- Holds a glass door's top pivot pin and lets the fitter shift it 8 mm either way, then clamp it.
- Datum: x = 0 on the pin's axis, y = 0 in the glass's middle plane, z = 0 at 2.5 mm inside the overpanel's door-side edge, positive towards the door.
- Pin: 13 mm neck gripped from z −3 to −14, ending on a 118° shoulder; 9.9 mm tail on to z −19, to be riveted flush.
- Load: 360 N sideways in any direction at z 14.
- Seat: a flat at y 3 on an aluminium block, with two M6 screws 58 mm apart at z −9.5, midway at x 0 when the travel is centred. Washers 12 × 1.2, heads 10 × 6. The screws must also stop the travel.
- Room: a pocket 44.4 mm wide between the screws, down to y −11.8; from y 6.8 back, a notch 104.4 mm wide in an aluminium plate, centred between the screws; a cover at y 15.8; walls at z −20.2 and z 1.7.
- Indoors, damp at times. 20,000 a year.

The pin sits in the glass plane but the screws clamp from behind, so the piece is a bar with a hub reaching forward. Investment-cast steel gives that shape with its slots, and zinc plating protects it. Only the pin's seat, the tail hole and the rivet's countersink are machined.

The hub is 26 mm wide, so 16 mm of travel uses 42 of the pocket's 44.4 mm. It leaves at least 4 mm of steel round the 13 mm seat. A 10 mm hole runs on to a countersink for the riveted tail.

The bar is 86 × 19 × 8 mm, and with its travel uses 102 of the notch's 104.4 mm. Its open slots, 6.6 mm wide, end 18 mm from the axis, where they meet an M6 screw at full travel. At the other end the 12 mm washer still lies fully on the bar. On the full 8 mm the heads would reach y 18.2 and foul the cover, so recesses 14 mm wide leave a 3.5 mm web and bring them down to y 13.7.

The part in OpenSCAD (millimetres):

```openscad
// Carrier.

$fn = 96;

PIVOT_FAR = 65;  // from the sidelight's edge
PIVOT_NEAR = 55;
PIVOT_SPARE = 3;
TRAVEL = PIVOT_FAR - PIVOT_NEAR + 2 * PIVOT_SPARE;
SEAT_D = 13;
SEAT_L = 11;
TAIL_HOLE = 10;
RIVET_D = 13;
DRILL_POINT = 118;  // the floor of the seat, on which the pin's shoulder stands
BAR_Y = 3;
BAR_T = 8;
HUB_W = 26;
DISH_D = 19;
DISH_DEEP = (DISH_D - SEAT_D) / 2;
HUB_FRONT = 10.5;
HUB_CHAMFER = 5;
BAR_L = 86;
BAR_H = 19;
BAR_R = 2;
BAR_WEB = 3.5;
LOCK_D = 6;
LOCK_SPAN = 58;
FORK_W = 6.6;
RECESS_W = 14;
ROOT_R = 0.8;

eps = 0.01;

// The open slots in the ends of the carrier's bar; a root meets its screw at each end of the travel.
// The child is the round end of a slot, standing on z = 0.
module forks(y) {
    root = (LOCK_SPAN - TRAVEL - LOCK_D + FORK_W) / 2;
    for (side = [0, 1])
        mirror([side, 0, 0])
            translate([0, y, -BAR_H / 2])
                rotate([-90, 0, 0])
                    hull()
                        for (x = [root, BAR_L - root])
                            translate([x, 0, 0])
                                children();
}

drilled = true;

module recesses() {
    forks(BAR_Y + BAR_WEB)
        rotate_extrude()
            polygon(concat(
                [[0, 0]],
                [for (a = [270:5:360])
                    [RECESS_W / 2 - ROOT_R + ROOT_R * cos(a), ROOT_R + ROOT_R * sin(a)]],
                [[RECESS_W / 2, BAR_T], [0, BAR_T]]
            ));
}

// The hub, with the fillets at its roots, reaches into the bar.
module hub() {
    half = concat(
        [[HUB_W / 2 - HUB_CHAMFER, -HUB_FRONT], [HUB_W / 2, HUB_CHAMFER - HUB_FRONT]],
        [for (a = [180:-5:90])
            [HUB_W / 2 + ROOT_R + ROOT_R * cos(a), BAR_Y - ROOT_R + ROOT_R * sin(a)]],
        [[HUB_W / 2 + ROOT_R, BAR_Y + BAR_T / 2]]
    );
    translate([0, 0, -BAR_H])
        linear_extrude(BAR_H)
            polygon(concat(
                half,
                [for (i = [len(half) - 1:-1:0]) [-half[i][0], half[i][1]]]
            ));
}

module dish() {
    translate([0, 0, -DISH_DEEP])
        cylinder(h = DISH_DEEP + eps, d1 = SEAT_D, d2 = DISH_D + 2 * eps);
}

module bar() {
    translate([0, BAR_Y + BAR_T, -BAR_H / 2])
        rotate([90, 0, 0])
            linear_extrude(BAR_T)
                offset(r = BAR_R)
                    square([BAR_L - 2 * BAR_R, BAR_H - 2 * BAR_R], center = true);
}

// The pin's seat, the hole for its tail and the countersink for the riveted end.
module seat() {
    floor_z = -DISH_DEEP - SEAT_L;
    point = (SEAT_D - TAIL_HOLE) / 2 / tan(DRILL_POINT / 2);
    rotate_extrude()
        polygon([
            [0, -DISH_DEEP + eps],
            [SEAT_D / 2, -DISH_DEEP + eps],
            [SEAT_D / 2, floor_z],
            [TAIL_HOLE / 2, floor_z - point],
            [TAIL_HOLE / 2, -BAR_H + (RIVET_D - TAIL_HOLE) / 2],
            [RIVET_D / 2 + eps, -BAR_H - eps],
            [0, -BAR_H - eps]
        ]);
}

module carrier() {
    difference() {
        union() {
            bar();
            hub();
        }
        forks(BAR_Y - eps)
            cylinder(h = BAR_T + 2 * eps, d = FORK_W);
        recesses();
        dish();
        if (drilled)
            seat();
    }
}

carrier();
```
